Model flyers push this one-sided arm onto a servo's output by hand and hook a 0.5 mm wire pushrod into it. They want a few throws to choose from, from just over 4 mm up to 7 mm.

Measure heights from the top of the output spline. The spline has 28 straight teeth, 0.12 mm deep and 3.08 mm across, and runs down to -2.25 mm. Its top edge is rounded by 0.33 mm. The case begins at -2.3 mm round it, and a small stub, 4.1 mm from the axis, stands up to -1.2 mm. The arm sweeps over that.

A 1.2 x 3 mm tapping screw holds the arm down the middle; its flange is 3.4 mm across and 0.3 mm thick. The pushrod pulls with up to 2.8 N at 7 mm. The arm should stay on while the user looks for the screw. One goes in each bag, 300,000 a year.

A flat arm on a splined hub clears the case's stub: the arm lies above the spline's top and only the hub reaches down. The hub is 4.5 mm across and ends at -2.0 mm, 0.3 mm above the case.

I mould it in acetal, which is springy enough for a press fit. The socket is 3.06 mm across, 0.02 mm tight on the spline, so the arm holds without its screw. A cone at the mouth helps it start.

The arm is 0.8 mm thick and 2.6 mm wide. At the hub's edge, 2.8 N bends it with 2.8 x 4.75 = 13 N mm, or about 15 MPa, well within acetal's strength. Three 0.6 mm holes at 4.4, 5.7 and 7.0 mm give the choice of throw, and the tip extends to 8.3 mm.

A 0.3 mm recess takes the screw's flange and leaves 0.5 mm of plastic under it.

CAD program (CadQuery, mm):

```python
"""Single horn, on its back: z = 0 is the arm's outer face and the socket opens upward. The spline's top comes at z = 0.8, and the case lies beyond the hub's end at z = 2.8."""

import math
import cadquery as cq

EDGE_R = 0.15
GAP = 0.1
LEAD_IN = 0.1
HORN_PRESS = 0.02
SPLINE_D = 3.1
SPLINE_PLAY = 0.02
SPLINE_TEETH, SPLINE_DEPTH = 28, 0.12
HORN_HUB_D, HORN_HUB_H, HORN_T, HORN_REACH, HORN_ARM_W = 4.5, 2.8, 0.8, 8.3, 2.6
HORN_HOLE_D, HORN_HOLES, HORN_SCREW_HOLE_D = 0.6, (4.4, 5.7, 7.0), 1.4  # the arms' holes take a 0.5 pushrod
SCREW_FLANGE_D = 3.4
SCREW_FLANGE_T = 0.3


def polar(radius, degrees):
    return radius * math.cos(math.radians(degrees)), radius * math.sin(math.radians(degrees))


def level(z):
    return cq.Workplane("XY", origin=(0, 0, z))


def serration(plane, d, count, depth):
    """A spline's or knurl's outline: straight teeth with round crests and roots, d over them."""
    step = 360 / count
    outline = plane.moveTo(*polar((d - depth) / 2, -step / 4))
    for k in range(2 * count):
        middle, turning_r = k * step / 2, d / 2 - depth * (k % 2)
        outline = outline.threePointArc(polar(turning_r, middle), polar((d - depth) / 2, middle + step / 4))
    return outline.close()


hub = level(0).circle(HORN_HUB_D / 2).extrude(HORN_HUB_H).faces(">Z").edges().fillet(EDGE_R)
arm = level(0).center(HORN_REACH / 2, 0).slot2D(HORN_REACH, HORN_ARM_W).extrude(HORN_T)
holes = level(0).pushPoints([(radius, 0) for radius in HORN_HOLES]).circle(HORN_HOLE_D / 2).extrude(HORN_T)
socket = serration(level(HORN_T), SPLINE_D - SPLINE_PLAY - HORN_PRESS, SPLINE_TEETH, SPLINE_DEPTH).extrude(HORN_HUB_H)
lead_in = cq.Solid.makeCone(
    SPLINE_D / 2 - 2 * LEAD_IN, SPLINE_D / 2 + LEAD_IN, 3 * LEAD_IN, pnt=cq.Vector(0, 0, HORN_HUB_H - 3 * LEAD_IN)
)

result = (
    hub.union(arm)
    .cut(holes)
    .cut(socket)
    .cut(cq.Workplane(obj=lead_in))
    .cut(level(0).circle(HORN_SCREW_HOLE_D / 2).extrude(HORN_T))
    # Recess for the screw's flange
    .cut(level(0).circle(SCREW_FLANGE_D / 2 + GAP).extrude(SCREW_FLANGE_T))
)
```
